A 50 Hz magnet would chatter each time its flux passes zero, so this part must carry an induced current round a portion of an outer pole and delay the flux there. The portion is 4.6 mm wide and 18 mm long; measured from a seat 2 mm below the ground pole face, it has a slot 1.7 mm wide on one side and an open ledge 1.5 mm wide on the other, and both its long flanks are undercut by 0.3 mm at the seat, tapering to nothing 1.5 mm up. The part must stay put under hammering for the magnet's whole life and never touch the opposite pole. The yearly need is 200,000.

The current needs a closed loop of low resistance with no joint, so the ring is blanked whole from 1.5 mm copper strip. Its webs are 1.5 mm wide all round, which gives an even section of 2.25 mm².

The eye is 4.8 x 18.2 mm and drops over the pole with 0.1 mm of play on each side. The inner bar then fits the 1.7 mm slot, and the top lies 0.5 mm below the pole face, out of reach of the blow.

Play would let the ring hammer itself loose, so it is staked. A groove 0.75 mm wide and 0.5 mm deep, struck along each long bar, pushes copper inward under the undercut flanks: 0.1 mm at the top and 0.4 mm at the seat. The groove's section equals that of the copper moved. No glue or extra piece is needed.

The part in OpenSCAD (millimetres):

```openscad
// Shading ring.

$fn = 96;

ENDS = [1, -1];
STACK = 18;
POLE_X = [17.5, 26];
RING_T = 1.5;
RING_X = 21.4;
RING_PLAY = 0.1;
DOVETAIL = 0.3;

RING_EYE = [POLE_X[1] - RING_X + 2 * RING_PLAY, STACK + 2 * RING_PLAY];
RING_R = 1;
staked = true;
eps = 0.01;

module rounded_rectangle(size, r) {
    offset(r = r)
        square([size[0] - 2 * r, size[1] - 2 * r], center = true);
}

module frame() {
    linear_extrude(RING_T)
        difference() {
            rounded_rectangle([RING_EYE[0] + 2 * RING_T, RING_EYE[1] + 2 * RING_T], RING_R);
            square(RING_EYE, center = true);
        }
}

module dovetail(s) {
    x = RING_EYE[0] / 2;
    rotate([90, 0, 0])
        linear_extrude(RING_EYE[1] + 2 * eps, center = true)
            polygon([
                [s * (x + eps), 0],
                [s * (x + eps), RING_T],
                [s * (x - RING_PLAY), RING_T],
                [s * (x - RING_PLAY - DOVETAIL), 0]
            ]);
}

module groove(s) {
    depth = 2 * RING_PLAY + DOVETAIL;
    translate([s * (RING_EYE[0] + RING_T) / 2 - RING_T / 4, -RING_EYE[1] / 2, RING_T - depth])
        cube([RING_T / 2, RING_EYE[1], depth + eps]);
}

module ring() {
    difference() {
        union() {
            frame();
            if (staked)
                for (s = ENDS) dovetail(s);
        }
        // a groove, struck along each long bar, spreads it under the dovetail
        if (staked)
            for (s = ENDS) groove(s);
    }
}

ring();
```
